Both ends of a hospital robot's hull need a closed nose that holds a driving camera. One design must serve front and rear. Datum: hull's end face at y 0, outward is −y, z from the hull's underside, x from the middle.

- Hull fixings: M4 nuts at x ±100, z 20.
- A tensioning screw with a 10 mm head on a 12 mm washer at x 110, z 50 must be turned from outside.
- The lid's underside lies at z 122. It is 262 mm wide and reaches y −70, narrowing from y −22 to a 124 mm front. It is screwed down with M4 at x ±112, y −14.
- Foam seals fill 2 mm gaps at the hull's end and under the lid.
- Camera at x 0, z 90: 12 mm barrel, four M2.5 on a 22 mm square, body 30 × 30 × 18 mm.
- Floor at z −45; the tracks leave it at y 60. The nose must clear ramps.
- Knocks, mop water, disinfectant.
- 20 a year.

Twenty a year do not pay for a mould, and this shape joins a sloping shell, deep wells and inner posts. I print it in PA12 powder, which needs no draft and no supports under the posts.

The shell is 3 mm thick, about 2.7 mm at the foot of its slope, and follows the lid's outline. Its lower 43 mm slopes back by 38 mm. Seen from where the tracks leave the floor, that lifts its lower edge from atan(47/130) = 20° to atan(47/92) = 27°.

The hull screws sit at the bottom of 10 mm wells, 7 mm from the hull, so short M4 screws do. Sleeves round these wells and round the 13 mm tensioner well touch the hull itself, while a U-shaped flange stands 2 mm off it. Tightening the screws therefore squeezes the foam to a set gap.

Two 11 mm posts rise to the lid's underside and take heat-set M4 inserts. They set the foam's gap there in the same way. Arms tie them to the side walls.

The foam alone does not keep out all mop water. The wells are open to it and their sleeves would meet the hull dry, and the camera's hole leaves 0.2 mm round the barrel. So I bed the camera and its screws in neutral-cure silicone, which gives off no acid to attack the camera or the hull. Just before the nose goes on, the ends of all three sleeves get a thin bead of the same silicone round their outer edge. The hull screws are tightened while it is wet, so the sleeves still touch the hull and the foam's gap stays 2 mm. Each time the nose comes off, the beads are scraped away and laid anew.

CAD program (CadQuery, mm):

```python
"""End cover."""

import cadquery as cq

AXLE_Z = 95
HULL_H = 120
HULL_Z = 45
GASKET = 2
GASKET_SEAT = 9
LID_W = 262
COVER_L, COVER_SHOULDER, COVER_FLAT, COVER_R = 70, 22, 124, 15  # nose and tail, in plan
COVER_CHIN, COVER_TUCK, COVER_WALL = 43, 38, 3  # the slope under the nose: height and set-back
COVER_FLOOR = 2  # above the hull's underside
COVER_WELL_X, COVER_WELL_Z, COVER_WELL_D, COVER_SEAT = 100, 65, 10, 7  # two screws in wells under the chin
COVER_POST_X, COVER_POST_Y, COVER_POST_D = 112, 14, 11  # two more through the lid
EYE_Z, EYE_SCREWS, EYE_D = 135, 22, 12  # driving cameras
CLEAR = {2.5: 2.9, 3: 3.4, 4: 4.5, 5: 5.5, 6: 6.6, 8: 9}  # clearance holes
ADJUSTER_X, ADJUSTER_WELL_D = 110, 13  # the tensioning screw is turned through this well

ADJUSTER_AT = (ADJUSTER_X, AXLE_Z - HULL_Z)
COVER_SCREWS = [(side * COVER_WELL_X, COVER_WELL_Z - HULL_Z) for side in (-1, 1)]
COVER_POSTS = [(side * COVER_POST_X, -COVER_POST_Y) for side in (-1, 1)]


def cover_plan(z, inset, tuck):
    """Outline of an end cover at a height, its front drawn back toward the hull; the inset narrows front and sides and runs past the hull's end face."""
    x, flat, shoulder, front = LID_W / 2 - inset, COVER_FLAT / 2 - inset / 3, COVER_SHOULDER - inset / 2 - tuck / 3, COVER_L - inset - tuck
    points = [(-x, inset), (-x, -shoulder), (-flat, -front), (flat, -front), (x, -shoulder), (x, inset), (-x, inset)]
    plan = cq.Sketch().polygon(points).vertices("not >Y").fillet(COVER_R - inset - tuck / 8)
    return plan.moved(cq.Location((0, 0, z)))


def cover_seat(inset):
    """The U on which an end cover meets the hull; heights from the hull's underside."""
    x, z = LID_W / 2 - inset, COVER_FLOOR + inset
    inner_x, inner_z = LID_W / 2 - GASKET_SEAT, COVER_FLOOR + GASKET_SEAT
    return [
        (-x, HULL_H), (-x, z), (x, z), (x, HULL_H),
        (inner_x, HULL_H), (inner_x, inner_z), (-inner_x, inner_z), (-inner_x, HULL_H),
    ]


chin = COVER_FLOOR + COVER_CHIN
back = cq.Workplane("XZ", origin=(0, -GASKET, 0))
outside = cq.Workplane().placeSketch(
    cover_plan(COVER_FLOOR, 0, COVER_TUCK), cover_plan(chin, 0, 0), cover_plan(HULL_H, 0, 0)
).loft(ruled=True)
room = cq.Workplane().placeSketch(
    cover_plan(COVER_FLOOR + COVER_WALL, COVER_WALL, COVER_TUCK - 2),
    cover_plan(chin + 1, COVER_WALL, 0),
    cover_plan(HULL_H + 1, COVER_WALL, 0),
).loft(ruled=True)
behind = cq.Workplane("XZ", origin=(0, -GASKET, 0)).rect(2 * LID_W, 4 * HULL_H).extrude(-COVER_L)
shell = outside.cut(room).cut(behind)
flange = back.polyline(cover_seat(COVER_WALL / 2)).close().extrude(COVER_WALL)

# sleeves round the wells; they seat on the hull's end face, with a bead of silicone round the outer edge
sleeves = (
    cq.Workplane("XZ")
    .pushPoints(COVER_SCREWS)
    .circle(COVER_WELL_D / 2 + COVER_WALL)
    .pushPoints([ADJUSTER_AT])
    .circle(ADJUSTER_WELL_D / 2 + COVER_WALL)
    .extrude(COVER_L)
    .intersect(outside)
)

cover = (
    sleeves.union(shell)
    .union(flange)
    .copyWorkplane(cq.Workplane("XZ", origin=(0, -COVER_L, 0)))
    .pushPoints(COVER_SCREWS)
    .cboreHole(CLEAR[4], COVER_WELL_D, COVER_L - COVER_SEAT, COVER_L)
    .pushPoints([ADJUSTER_AT])
    .hole(ADJUSTER_WELL_D)
)

# posts for heat-set inserts, each on an arm from the side wall; the lid seats on them
arm = LID_W / 2 - 1 - COVER_POST_X
arms = (
    cq.Workplane(origin=(0, 0, HULL_H - COVER_WALL - 12))
    .pushPoints([(side * (COVER_POST_X + arm / 2), -COVER_POST_Y) for side in (-1, 1)])
    .box(arm, 6, 12, centered=(True, True, False))
)
posts = (
    cq.Workplane(origin=(0, 0, HULL_H + GASKET))
    .pushPoints(COVER_POSTS)
    .circle(COVER_POST_D / 2)
    .extrude(-(12 + COVER_WALL + GASKET))
)
cover = (
    cover.union(arms)
    .union(posts)
    .copyWorkplane(cq.Workplane(origin=(0, 0, HULL_H + GASKET)))
    .pushPoints(COVER_POSTS)
    .hole(5, 8)
)

# the camera and its screws are bedded in silicone
cover = (
    cover.copyWorkplane(cq.Workplane("XZ", origin=(0, -COVER_L, EYE_Z - HULL_Z)))
    .pushPoints([(0, 0)])
    .hole(EYE_D + 0.4, COVER_WALL + 1)
    .rarray(EYE_SCREWS, EYE_SCREWS, 2, 2)
    .hole(CLEAR[2.5], COVER_WALL + 1)
)

result = cover
```
